- Two of these carry the round stainless (304) lid of a steam vessel from its hinge. Yearly need: 800.
- Datum: the hinge axis; forward is towards the lid's centre.
- Lid: top face 27 mm below the axis, radius 206, centre 269 mm forward. The arm's mid-plane is 154 mm from that centre, measured along the axis.
- A lock disc of 163 mm radius turns about the lid's centre, its underside 2.9 mm below the axis.
- An insulating board needs support 18 mm above the axis.
- Hinge screw: 16 mm shank, pulls down with up to 1.2 kN.
- Spring rod: M8 shoulder screw with 13 mm of thread, 55 mm forward and 24 mm below, 690 N upward.
- A 10 mm stop pin, 9 mm behind and 24 mm below with the lid shut, takes 1.8 kN.
- The deck lies 42 mm below the axis. Under each arm a rubber collar stands 6 mm high on it, from 10 to 78 mm forward.
- Both arms' holes must line up within the hinge's play.

Hinge, spring, stop and lid all meet in one plane, so a single piece of plate joins them with no bracket. It is 304, the lid's own steel, and is welded to it.

At 15 mm thick it gives the shoulder screw its full 13 mm of thread. Stress doesn't set the size: at the lid's edge the arm is 45 mm high and sees (1,200 × 132 − 690 × 77) / 5,060 = 21 MPa.

The sole lies on the lid for about 100 mm, enough for a long weld each side. The lock disc turns over the front end, so the top slopes down to an 8 mm toe and passes about 3 mm beneath the disc. Behind the slope the top is flat, 18 mm above the axis, and carries the board. A round boss surrounds the stop pin and clears the deck by 7.5 mm with the lid shut. As the lid swings, the boss dips to 36.1 mm below the axis, which leaves 5.9 mm to the deck and about 1.2 mm to the rear edge of the rubber collar. With the lid shut, the arm's underside lies 2 mm above the collar.

Welding pulls the arms out of line. The holes are cut undersize, then reamed and tapped in a jig once both arms are on the lid.

CAD program (CadQuery, mm):

```python
"""Hinge arm."""

import math
import cadquery as cq

DECK_T = 1.5
DECK_Z = 880
VY = 25
RIM_T = 22
LAND_H = 23.5
BREAK_T = 2
RIM_Z = DECK_Z - DECK_T - BREAK_T - RIM_T
LID_T = 14
LID_Z = RIM_Z + LAND_H + 3
LID_TOP = LID_Z + LID_T
HINGE_Y = 294
HINGE_Z = 922
LID_OPEN = 90
ARM_T = 15
EYE_R = 18
STRUT_PIN, STOP_OPEN = (-55, -24), (-24, -9)  # from the hinge: the strut's pin when shut, the stop pin when open
c, s = math.cos(math.radians(LID_OPEN)), math.sin(math.radians(LID_OPEN))
STOP_PIN = (STOP_OPEN[0] * c - STOP_OPEN[1] * s, STOP_OPEN[0] * s + STOP_OPEN[1] * c)

sole, toe = LID_TOP - HINGE_Z, VY + 36 - HINGE_Y
arm = (
    cq.Workplane("YZ")
    .polyline([
        (0, EYE_R),
        (-130, EYE_R),
        (toe, sole + 8),
        (toe, sole),
        (-100, sole),
        (STRUT_PIN[0] - 10, STRUT_PIN[1] - 10),
        (STOP_PIN[0], STOP_PIN[1] - 10),
    ])
    .close()
    .extrude(ARM_T / 2, both=True)
)
eye = cq.Workplane("YZ").circle(EYE_R).extrude(ARM_T / 2, both=True)
boss = cq.Workplane("YZ").moveTo(*STOP_PIN).circle(10.5).extrude(ARM_T / 2, both=True)
holes = (
    cq.Workplane("YZ")
    .circle(8)
    .moveTo(*STOP_PIN).circle(5)
    .moveTo(*STRUT_PIN).circle(4)
    .extrude(ARM_T, both=True)
)

result = arm.union(eye).union(boss).cut(holes)
```
